This small support holds a slot photosensor, forks down, over a hole in a lift's end plate, so that a rising blade can enter the slot. Datum is the hole's centre on the plate's top. The sensor's body is 6.5 mm in x and 12 in y. Its ears, 28 mm long in y, take M3 screws at y ±10, which go on into threads in the plate, and its forks reach 5.5 mm below the ears. A round housing, 54 mm across, stands with its axis at x −29.5, y +24. The sensor weighs 3 g, and nothing else loads the support. The air is dry and clean; 300 are wanted yearly.

With so little load the part can be plastic. Acetal mills cleanly and needs no finish, and at this volume a mould would not pay.

Height is 6 mm, so the fork tips hang 0.5 mm above the plate. The ears rest on two feet, each 7.85 mm long in y, with 3.4 mm holes at y ±10.

The housing decides the outline. At the corner nearest to it the mount may only reach x −3.9, which leaves about 0.5 mm of air. The sensor's body already extends to −3.25, so a wall on that side would be 0.65 mm thick. I leave that side open and make the mount a C.

The window is 12.3 mm wide, 0.15 clear either side of the body. The remaining wall, on the far side, is 3.6 mm thick and joins the two feet.

CAD program (CadQuery, mm):

```python
"""Sensor mount."""

import cadquery as cq

CLEAR = {2: 2.4, 3: 3.4, 4: 4.5, 5: 5.5, 6: 6.6}
SENSOR_L = 28
SENSOR_PITCH = 20
MOUNT_H = 6
MOUNT_LEFT, MOUNT_W, MOUNT_WINDOW, MOUNT_WINDOW_X, MOUNT_R = -3.9, 13, 12.3, 5.5, 2.5

window = (
    cq.Workplane("XY", origin=(MOUNT_WINDOW_X - 2 * MOUNT_W, 0, 0))
    .box(2 * MOUNT_W, MOUNT_WINDOW, MOUNT_H, centered=(False, True, False))
    .edges("|Z")
    .fillet(MOUNT_R)
)

mount = (
    cq.Workplane("XY", origin=(MOUNT_LEFT, 0, 0))
    .box(MOUNT_W, SENSOR_L, MOUNT_H, centered=(False, True, False))
    .cut(window)
    .faces(">Z")
    .workplane(origin=(0, 0, 0))
    .pushPoints([(0, -SENSOR_PITCH / 2), (0, SENSOR_PITCH / 2)])
    .hole(CLEAR[3])
)

result = mount
```
